- Joins the foot of a cart's steering tiller to the control head in the user's hand.
- Datum: the tiller's pivot, 161 mm above the floor. At rest the foot leans 10 degrees forward, away from the cart.
- The foot is a 27 mm solid bar. Its shoulder lies 62 mm from the pivot, and a pilot goes on to 77 mm.
- The upper end belongs about 360 mm behind the pivot and 750 mm above it, rising toward the cart at 28 degrees.
- The tiller turns with the steering, 60 degrees each way, about an upright axis 232 mm behind the pivot. The cart's cover has corners 222 mm from that axis, up to 301 mm above the pivot.
- A 5 mm cable comes down from the head and must leave sideways above the foot.
- Let go, the tiller springs upright against a stop: about 310 N m at the foot, fore and aft. Steering takes 75 N sideways at the head.
- One per cart, 60 a year.

The blow at the stop sizes this tube. At 26.9 mm across with a 2.6 mm wall, the section modulus is 1,100 mm³, and 310 N m gives 281 MPa. S235 would yield, so it is S355.

One long bend of 580 mm radius, through 72 degrees, leads from the foot to the hand. A straight of 38 mm below it meets the foot, and one of 90 mm above it enters the head. At the height of the cover's corners, the tube's axis still stands 17 mm ahead of the pivot, so the tube passes them by about 13 mm.

The cable leaves through an 8 mm hole, 92 mm from the pivot and so clear of the foot's pilot. I drill it in the side wall, where the blow's bending is near zero. Steering does load that wall, but only with about 56 MPa beside the hole.

CAD program (build123d, mm):

```python
"""Tiller tube. The origin is the tiller's pivot. z runs up the foot, which at rest leans 10 degrees forward of upright, and x points toward the cart."""

from build123d import *

Y = Vector(0, 1, 0)
Z = Vector(0, 0, 1)
TILLER_D = 26.9
TILLER_WALL = 2.6
TILLER_FOOT = 100
TILLER_R = 580
TILLER_ARC = 72
TILLER_END = 90
STUB_TOP = 62
LEAD_UP = 92
LEAD_HOLE = 8


def at(point, way=Z):
    """A place whose z axis points that way."""
    return Plane(Vector(point), z_dir=way).location


def pins(d, way, length, *starts, mode=Mode.ADD):
    with Locations(*[at(p, way) for p in starts]):
        Cylinder(d / 2, length, align=(Align.CENTER, Align.CENTER, Align.MIN), mode=mode)


def holes(d, way, depth, *mouths):
    pins(d, way, depth, *mouths, mode=Mode.SUBTRACT)


with BuildPart() as tube:
    with BuildLine(Plane.XZ) as path:
        Line((0, STUB_TOP), (0, TILLER_FOOT))
        arc = JernArc((0, TILLER_FOOT), (0, 1), TILLER_R, -TILLER_ARC)
        PolarLine(arc @ 1, TILLER_END, 90 - TILLER_ARC)
    with BuildSketch(Plane.XY.offset(STUB_TOP)):
        Circle(TILLER_D / 2)
        Circle(TILLER_D / 2 - TILLER_WALL, mode=Mode.SUBTRACT)
    sweep(path=path.wire())
    holes(LEAD_HOLE, Y, TILLER_D, (0, 0, LEAD_UP))

result = tube.part
```
